A robot's forearm turns on an aluminium roll tube, and a rubber lip seal keeps dust out of that joint. Aluminium would soon be grooved by dirt under the lip, so the lip needs a better track. That track is your part; we need 400 a year.

Measure from the front face of the roll bearing's inner ring, forward along the axis. The tube's journal is 100.01 mm ± 0.011 and continues to 16 mm. The forearm's back face stands at 12 mm and turns with the tube. The seal suits a 110 mm shaft, fills 2 to 10 mm, and its lip touches at 3.5 mm. It is pushed on from the front after your part is in place.

The joint turns at up to 360°/s, at 5 to 45 °C. Nothing but the journal may hold the part.

The lip wants a hard, smooth track without spiral marks that would pump grease. So this is a ring of 100Cr6, turned from tube, hardened, then ground in the bore, which the quench distorts, and plunge-ground on the outside to 110 mm.

Only interference holds it. The bore is 99.95 mm ± 0.011, so the ring is 0.038 to 0.082 mm tight. Even if the tube didn't yield at all, the tightest pair would stress the ring by 0.082/100 × 210,000 = 172 MPa at 20 °C, and about 230 MPa at 45 °C, which hardened 100Cr6 bears easily. Aluminium shrinks more than steel in the cold, and at 5 °C the loosest pair keeps about 0.021 mm. Pressing flattens the two surfaces by about 0.005 mm, which leaves 0.016 mm. A bore of 99.97 mm would keep only about 0.001 mm at 5 °C, less than the flattening takes, so that pair would really be loose: the lip could drag the ring round on the journal, and nothing else may hold it.

It is 11.5 mm long and ends 0.5 mm short of the forearm. The first 7.5 mm are the track, well past the lip at 3.5 mm. The last 4 mm taper to 107 mm, which leads the lip on without folding it.

The model, in OpenSCAD:

```openscad
// Seal ring. Z runs forward along the roll axis; the front face of the bearing's inner ring, from which the brief measures, is at Z = 299.

$fn = 360;

LEAD_IN = 0.5;  // chamfer on seats and spigots

ROLL_FRONT = 310;
ROLL_BEARING = [100, 125, 13];
ROLL_SEAL = [110, 130, 8];
ROLL_BEARING_AT = 286;
ROOT_BACK = ROLL_FRONT + 1;

// the roll seal's hardened track, with a cone to lead the lip on
SEAL_RING_FROM = ROLL_BEARING_AT + ROLL_BEARING[2];
SEAL_RING_TO = ROOT_BACK - 0.5;

bore_r = (ROLL_BEARING[0] - 0.05) / 2;
track_r = ROLL_SEAL[0] / 2;
cone_r = (ROLL_SEAL[0] - 3) / 2;  // small end of the cone
cone_from = SEAL_RING_TO - 4;

// LEAD_IN measured along the slope of the cone, as [radius, height]
cone = [track_r - cone_r, SEAL_RING_TO - cone_from];
cone_cut = LEAD_IN * cone / norm(cone);

module seal_ring() {
    rotate_extrude()
        polygon([
            [bore_r + LEAD_IN, SEAL_RING_FROM],
            [track_r - LEAD_IN, SEAL_RING_FROM],
            [track_r, SEAL_RING_FROM + LEAD_IN],
            [track_r, cone_from],
            [cone_r + cone_cut[0], SEAL_RING_TO - cone_cut[1]],
            [cone_r - LEAD_IN, SEAL_RING_TO],
            [bore_r + LEAD_IN, SEAL_RING_TO],
            [bore_r, SEAL_RING_TO - LEAD_IN],
            [bore_r, SEAL_RING_FROM + LEAD_IN]
        ]);
}

seal_ring();
```
